A steel bracket that holds a panel's fixed rest has to be mounted on the side of a 50 mm square aluminium tube. Design the seat between them, to be welded to the tube. Distances run forward from the frame plate at the tube's end, heights from the tube's axis.

The bracket's foot covers 51 to 126 mm forward and 1 to 31 mm up. Its M10 bolts are at 65 and 90 mm, 16 mm up. It locates on three 10 mm pins: two under it at 61 and 96 mm, 4 mm below the axis, and one behind it at 43 mm, 24 mm up, with a 3 mm shim between. Gussets fill the first 26 mm. The bracket may stand up to 20 mm off the tube. Behind each bolt the tube's wall has an 11 mm hole, where a drill and tap can run out.

At worst the panel pushes the bracket towards the frame with 739 N, 108 mm out from the seat. 24 needed yearly.

The bracket reaches 31 mm above the axis but the tube ends at 25 mm, and a tube's wall is poor ground for threads. A milled block of 6061-T6, 76 x 45 x 16 mm, solves both. It rises to 33 mm and stops 6 mm short of the gussets.

The push tips the bracket about its rear end, with the bolts 39 and 14 mm away. The front bolt then sees 739 x 108 x 39 / (39² + 14²) = 1.8 kN. The M10 threads run through the full 16 mm, 1.6 diameters, which suits aluminium.

The pins are pressed 11 mm deep into holes reamed to 9.97 mm. They touch the bracket's lower edge and its shim, so it returns to its place after removal and its bolt holes can be loose. Face, threads and pin holes are cut after welding, so the heat can't shift them.

The part in CadQuery (millimetres):

```python
"""Side pad.

Origin: its lower front corner against the tube, 108 forward of the frame plate and 12 below the tube's axis.
X runs back towards the frame plate, Y up and Z out from the tube.
The constants for places have another datum: those in X are 186 less the distance from the frame plate, those in Z are the height from the tube's axis plus 66.
"""

import math
import cadquery as cq

LEAD_IN = 0.5
DRILL_POINT = 140
REAM_STOCK = 0.2
PRESS = {6: 0.02, 10: 0.03}
PIN_D = 10
SIDE_X, SIDE_Z, SIDE_L, SIDE_H, SIDE_T, SIDE_CUT = 78, 54, 76, 45, 16, 21
BRACKET_X, BRACKET_Z, BRACKET_H = 60, 82, 30
BRACKET_L = 75
BRACKET_BOLT_XS = (96, 121)
UNDER_PIN_XS, END_PIN_Z = (90, 125), 90
END_SHIM_T = 3


def reamed_hole(d, depth):
    """The cutter for a blind reamed hole down from the origin, with a lead-in and the drill's point."""
    r = d / 2
    pilot = round(d - REAM_STOCK, 1) / 2
    pilot_depth = depth + 0.7
    point = pilot / math.tan(math.radians(DRILL_POINT / 2))
    return (
        cq.Workplane("XZ")
        .polyline([
            (0, 0),
            (r + LEAD_IN, 0),
            (r, -LEAD_IN),
            (r, -depth),
            (pilot, -depth),
            (pilot, -pilot_depth),
            (0, -pilot_depth - point),
        ])
        .close()
        .revolve(360, (0, 0), (0, 1))
        .val()
    )


SIDE = [(0, 0), (SIDE_L - SIDE_CUT, 0), (SIDE_L, SIDE_CUT), (SIDE_L, SIDE_H), (0, SIDE_H)]
SIDE_PIN_IN = 11
SIDE_BOLT_D = 10
SIDE_BOLTS = [(x - SIDE_X, BRACKET_Z - SIDE_Z) for x in BRACKET_BOLT_XS]
SIDE_PINS = [*[(x - SIDE_X, BRACKET_Z - BRACKET_H / 2 - PIN_D / 2 - SIDE_Z) for x in UNDER_PIN_XS],
             (BRACKET_X + BRACKET_L + END_SHIM_T + PIN_D / 2 - SIDE_X, END_PIN_Z - SIDE_Z)]

pad = (
    cq.Workplane("XY")
    .polyline(SIDE)
    .close()
    .extrude(SIDE_T)
    .edges("|Z and >X and >Y")
    .fillet(3)
    .faces(">Z")
    .workplane(origin=(0, 0, 0))
    .pushPoints(SIDE_BOLTS)
    .hole(SIDE_BOLT_D)
)

pin_hole = reamed_hole(PIN_D - PRESS[PIN_D], SIDE_PIN_IN)
pin_holes = (
    cq.Workplane("XY", origin=(0, 0, SIDE_T))
    .pushPoints(SIDE_PINS)
    .eachpoint(lambda place: pin_hole.moved(place))
)

result = pad.cut(pin_holes)
```
